Each front wheel of a slow indoor cart steers about an upright pivot. Design that pivot; 40 a year are needed.

Heights are from the underside of the lower bearing's flange, which rests on the pivot.

- Two plastic bushes, bore 12.1 when fitted, reach from 0 to 40. Each is 14 long with its flange.
- Above them come a 2 mm washer with a 10.5 bore and an M10 lock nut. The nut must not squeeze the bushes.
- The wheel's stub axle, 15.9 in diameter, crosses the pivot's axis at 15 below.
- A steering arm, 6 thick with a 12.2 hole, has its top face at 28 below.
- Stub and arm stay on for good and may not turn.
- The wheel's middle runs 60 outside the pivot's axis. It carries 150 N at rest, and twice that over a sill.
- The pivot swings about 31 degrees one way and 28 the other.

Over a sill, 300 N at 60 mm bends the pivot with 18 N m. The 12 mm journal has a section modulus of 170 mm³, so it sees 106 MPa. S355 leaves a factor of three and still welds well, which the stub and the arm need.

The piece is turned from both ends. Its middle is a knuckle 25 in diameter and 28 high, whose top face carries the lower bush's flange. A 16 mm hole is drilled across it, 13 above its lower face. The stub passes through and is welded in. Below the knuckle a spigot 12 in diameter and 6 long centres the arm for its weld.

The journal is 40.3 long against 40 of bushes. The washer therefore stops on the shoulder and leaves 0.3 of play however hard the nut is tightened. A plain land 1 mm long centres the washer, and a relief groove lets the M10 thread run out. Zinc plating follows the welding.

CAD program (CadQuery, mm):

```python
"""Kingpin. The solid's z = 0 is the knuckle's lower face, 28 below the brief's datum. AXLE_Z, KNUCKLE_Z, SLEEVE_Z and KINGPIN_TOP are heights above the floor."""

import cadquery as cq

PLAY = 0.3
WHEEL_D = 240
AXLE_Z = WHEEL_D / 2
AXLE_D, THREAD_D, THREAD_L, RELIEF_D, RELIEF_W, WASHER_LAND = 12, 10, 16, 7.8, 2, 1  # M10 ends
BUSH_FLANGE = 2
KNUCKLE_D = 25
KNUCKLE_Z = 107
KNUCKLE_H = 28
STUB_D = 16
SLEEVE_L = 36
SLEEVE_Z = KNUCKLE_Z + KNUCKLE_H + BUSH_FLANGE
KINGPIN_TOP = SLEEVE_Z + SLEEVE_L + BUSH_FLANGE + PLAY
ARM_T = 6


def threaded_end(z):
    """From a journal's shoulder at z, over a land that centres the washer and through the relief, to the tip of its M10 thread."""
    r, land, tip = THREAD_D / 2, z + WASHER_LAND, z + THREAD_L
    return [(AXLE_D / 2, z), (r, z), (r, land), (RELIEF_D / 2, land), (RELIEF_D / 2, land + RELIEF_W), (r, land + RELIEF_W), (r, tip - 1), (r - 1, tip), (0, tip)]


KINGPIN_PROFILE = [(0, -ARM_T), (AXLE_D / 2, -ARM_T), (AXLE_D / 2, 0), (KNUCKLE_D / 2, 0), (KNUCKLE_D / 2, KNUCKLE_H), (AXLE_D / 2, KNUCKLE_H), *threaded_end(KINGPIN_TOP - KNUCKLE_Z)]

stub_bore = (
    cq.Workplane("YZ")
    .center(0, AXLE_Z - KNUCKLE_Z)
    .circle(STUB_D / 2)
    .extrude(KNUCKLE_D, both=True)
)

kingpin = (
    cq.Workplane("XZ")
    .polyline(KINGPIN_PROFILE)
    .close()
    .revolve(360, (0, 0, 0), (0, 1, 0))
    .cut(stub_bore)
)

result = kingpin
```
